We need a housing for the controls at a patient's right hip. Datum: midway between two M4 threads, 14 mm apart fore and aft, on the outer face of an upright plate whose lower edge is 10 mm below.

Facing outward, top to bottom:
- stop button: 16 mm thread, 30 mm head standing 27 mm proud, 34 mm deep
- two keys: 16 mm thread, 18 mm heads, 33 mm deep
- rocker switch: 23 mm hole, 26 mm bezel, panel 2.5 mm at most

Facing backward, flush: a charge gauge, 31 × 20 × 5 mm. The wearer's side is open for wiring and takes a 3 mm lid on 2.9 mm tapping screws.

Room from the datum: 28 mm ahead, 150 mm down, 25 mm inward, and 50 mm outward including the button, so that the hip drive guards it. Expect a 100 N slap on the button and 20 N on the rocker. 40 a year.

Forty boxes a year with pockets on two faces don't justify a mould, so the box is printed in PA12 powder.

Stacked with 6 to 8 mm between heads, the four controls need a face 124 mm high. The button's 34 mm depth sets the box at 36 mm, and width is 44 mm. Walls are 2.5 mm, the most the rocker's clips accept; only the top one is 5 mm. The rear wall is thickened round the gauge's pocket, which has a 6 mm wire hole. Four 8 mm posts take the lid's screws.

The box hangs below the plate from a 4 mm flange on its outer face. The front panel stands 20 mm out, so the button's head ends at 47 mm of the 50 allowed. With the lid it reaches 19 mm inward.

The flange is the weak place. A 100 N slap acts 22 mm below the plate's edge, on a section 32 × 4 mm, and makes 26 MPa. PA12 stands about 45, so this needs a proof test.

The top wall, on which the flange stands, is open on the wearer's side, so the strip between flange and front panel, 39 mm wide, may have to carry the slap alone: 100 N at 20 mm. At 2.5 mm thick it would see 49 MPa and could break. So this wall is thickened inward to 5 mm, which brings it to 12 MPa and still clears the button.

The model, in build123d:

```python
"""Stop box. The hand falls on it, while the drive's cover stands further out and keeps chairs and door frames off the button.

The origin is the middle of the box's outer face, with x ahead, y up and z outward; the brief's datum lies at (2, 74, -20)."""

from build123d import *

SIDES = (1, -1)  # ahead, behind
CLEAR = {2: 2.2, 3: 3.4, 4: 4.5, 5: 5.5}
LINK_SINK = 1
LEAD_HOLE_D = 6
PACK_WALL = 2.5
TOP_WALL = 5  # it carries the flange, and so the slap on the button
STOP_BOX, STOP_BOX_AT, STOP_BOX_R, BUTTON_Y, SWITCH_Y = (44, 124, 36), (154, 103, 21), 6, 42, -43  # at the wearer's right side, behind the hip drive
STOP_BOX_SCREWS = [(145, 177), (159, 177)]
STOP_LID_SCREWS = [(s * 16.5, y) for y in (25, -29) for s in SIDES]
KEYS_Y, GAUGE, GAUGE_Y = (10, -15), (31, 20, 5), -2  # start key and mode key; the battery's gauge, in the box's rear face
UP = (Align.CENTER, Align.CENTER, Align.MIN)


def level(z):
    return Plane.XY.offset(z)


def bores(points, d, z0, z1):
    """Cuts round holes along z in the part that is being built."""
    with Locations(*[(x, y, z0) for x, y in points]):
        Cylinder(d / 2, z1 - z0, align=UP, mode=Mode.SUBTRACT)


STOP_BOX_HOLES, FLANGE_Z, FLANGE_T = [(STOP_BOX_AT[0] - x, y - STOP_BOX_AT[1]) for x, y in STOP_BOX_SCREWS], LINK_SINK - STOP_BOX_AT[2], 4
GAUGE_SEAT = Plane((GAUGE[2] - STOP_BOX[0] / 2, GAUGE_Y, -STOP_BOX[2] / 2), x_dir=(0, 1, 0), z_dir=(-1, 0, 0))

width, height, depth = STOP_BOX
with BuildPart() as box:
    with BuildSketch():
        RectangleRounded(width, height, STOP_BOX_R)
    extrude(amount=-depth)
    fillet(box.edges().group_by(Axis.Z)[-1], 2)
    with BuildSketch(level(FLANGE_Z)):  # flange on the upright plate
        with Locations(*[(x, y + 7) for x, y in STOP_BOX_HOLES]):
            RectangleRounded(18, 26, 2, align=(Align.CENTER, Align.MAX))
    extrude(amount=FLANGE_T)
    with BuildSketch(level(-PACK_WALL)):
        with Locations((0, (PACK_WALL - TOP_WALL) / 2)):
            RectangleRounded(width - 2 * PACK_WALL, height - PACK_WALL - TOP_WALL, STOP_BOX_R - PACK_WALL)
        with Locations(*STOP_LID_SCREWS):
            Circle(4, mode=Mode.SUBTRACT)
    extrude(amount=-depth, mode=Mode.SUBTRACT)
    with BuildSketch(GAUGE_SEAT.offset(-2)):  # the wall is thicker behind the gauge
        RectangleRounded(GAUGE[0] + 5, GAUGE[1] + 5, 2)
    extrude(amount=GAUGE[2])
    with BuildSketch(GAUGE_SEAT):
        Rectangle(GAUGE[0] + 0.6, GAUGE[1] + 0.6)
    extrude(amount=GAUGE[2], mode=Mode.SUBTRACT)
    with Locations(GAUGE_SEAT):
        Cylinder(LEAD_HOLE_D / 2, 6, mode=Mode.SUBTRACT)
    bores([(0, y) for y in KEYS_Y], 16.3, -PACK_WALL, 0)  # 16 mm keys
    bores([(0, BUTTON_Y)], 16.3, -PACK_WALL, 0)  # 16 mm stop button
    bores([(0, SWITCH_Y)], 23.1, -PACK_WALL, 0)  # 23 mm rocker switch
    bores(STOP_LID_SCREWS, 2.3, -depth, 12 - depth)
    bores(STOP_BOX_HOLES, CLEAR[4], FLANGE_Z, 0)

result = box.part
```
